- What it does: drives the large gear under a welding positioner's turntable from a gear motor's upright shaft.
- Heights are from the shaft's shoulder.
- Shaft: 22 mm, ending at 34.5 mm, with a 6 × 6 × 28 mm key and an M8 thread in its end. A washer of 28 × 4 mm and a low-head screw go there.
- Gear: 106 teeth, module 2.5, 20°, profile shift −0.4, from 10 to 35 mm high, 155 mm from the shaft's axis.
- The shaft may take only 2 kN sideways. A fixed yoke therefore holds a 35 × 47 × 7 mm ball bearing between 36 and 43 mm, which the part must carry.
- Load: up to 65 N m at 15 rpm, either way, with stops and starts. Greased, under a guard.
- 300 a year.

At 155 mm centres and module 2.5 the pair has 124 teeth, so the pinion has 18. The gear's −0.4 shift asks for +0.4 here, which thickens the small pinion's teeth to about 4.5 mm on the pitch circle.

The tooth load is 65 / 0.0225 / cos 20° = 3.1 kN, more than the shaft allows. The second bearing has to sit right above the teeth, where the shaft's end screw is. I therefore raise a hollow hub round the screw: 29 mm inside for the 28 mm washer, and 35 mm outside for the bearing, with a small shoulder and a grinding relief below the seat.

The toothed part is 35 mm high. It reaches from the shoulder to the gear's top face and holds the whole key. About 6 mm of steel remain between keyway and tooth root.

It is turned and hobbed from 42CrMo4 and nitrided for wear. The bore and the bearing seat are finished afterwards.

The part in CadQuery (millimetres):

```python
"""Drive pinion. Its hub stands round the shaft's end screw, and carries the outboard bearing"""

from math import acos, cos, degrees, pi, radians, sin, tan
import cadquery as cq

KEY_W = 6
KEY_RISE = 2.8
BEARING_FIT = 0.02  # half of it is added to the bearing's seat, for k5
GEAR_M = 2.5
GEAR_BACKLASH = 0.12
PINION_TEETH = 18
PINION_SHIFT = 0.4
PINION_BORE = 22
PINION_W = 35
OUTBOARD_BORE = 35
OUTBOARD_W = 7
HUB_SHOULDER_D, HUB_SHOULDER, HUB_BORE, HUB_RELIEF_D, HUB_RELIEF_W = 38, 1, 29, 34.6, 1
HUB_SEAT_D, HUB_SEAT_Z = OUTBOARD_BORE + BEARING_FIT / 2, PINION_W + HUB_SHOULDER
HUB_TOP = HUB_SEAT_Z + OUTBOARD_W


def polar(r, angle):
    return r * cos(radians(angle)), r * sin(radians(angle))


def stepped(start, steps, bore=0):
    """Half section of a turned piece about z: each step is (diameter, the z where it ends)."""
    points, z = [(bore / 2, start)], start
    for d, end in steps:
        points += [(d / 2, z), (d / 2, end)]
        z = end
    return cq.Workplane("XZ").polyline(points + [(bore / 2, z)]).close()


def gear_outline(plane, module, teeth, backlash, shift=0):
    """20 degree involute teeth, the first on +x."""
    pitch_r = module * teeth / 2
    base_r, root_r, tip_r = pitch_r * cos(radians(20)), pitch_r + module * (shift - 1.25), pitch_r + module * (shift + 1)
    thick = module * (pi / 2 + 2 * shift * tan(radians(20))) - backlash

    def half(r):
        a = acos(min(base_r / r, 1))
        return degrees(thick / 2 / pitch_r + tan(radians(20)) - radians(20) - tan(a) + a)

    foot_r = max(base_r, root_r)
    mid_r = (foot_r + tip_r) / 2
    step = 360 / teeth
    sketch = cq.Workplane(plane).moveTo(*polar(root_r, -half(root_r)))
    for k in range(teeth):
        a = k * step
        if foot_r > root_r:
            sketch = sketch.lineTo(*polar(foot_r, a - half(foot_r)))
        sketch = (
            sketch
            .threePointArc(polar(mid_r, a - half(mid_r)), polar(tip_r, a - half(tip_r)))
            .threePointArc(polar(tip_r, a), polar(tip_r, a + half(tip_r)))
            .threePointArc(polar(mid_r, a + half(mid_r)), polar(foot_r, a + half(foot_r)))
        )
        if foot_r > root_r:
            sketch = sketch.lineTo(*polar(root_r, a + half(root_r)))
        sketch = sketch.threePointArc(polar(root_r, a + step / 2), polar(root_r, a + step - half(root_r)))
    return sketch.close()


keyway = cq.Workplane("XY").center(PINION_BORE / 2, 0).rect(2 * KEY_RISE, KEY_W).extrude(PINION_W)

hub = (
    stepped(PINION_W, [(HUB_SHOULDER_D, HUB_SEAT_Z), (HUB_RELIEF_D, HUB_SEAT_Z + HUB_RELIEF_W), (HUB_SEAT_D, HUB_TOP)], HUB_BORE)
    .revolve(360, (0, 0, 0), (0, 1, 0))
    .faces(">Z").edges(cq.selectors.RadiusNthSelector(-1)).chamfer(0.5)
)

pinion = (
    gear_outline("XY", GEAR_M, PINION_TEETH, GEAR_BACKLASH, PINION_SHIFT)
    .extrude(PINION_W)
    .faces(">Z").workplane(origin=(0, 0, 0)).hole(PINION_BORE)
    # both rims of the bore
    .faces("|Z").edges(cq.selectors.BoxSelector((-1, -1, -1), (1, 1, PINION_W + 1))).chamfer(0.5)
    .cut(keyway)
    .union(hub)
)

result = pinion
```
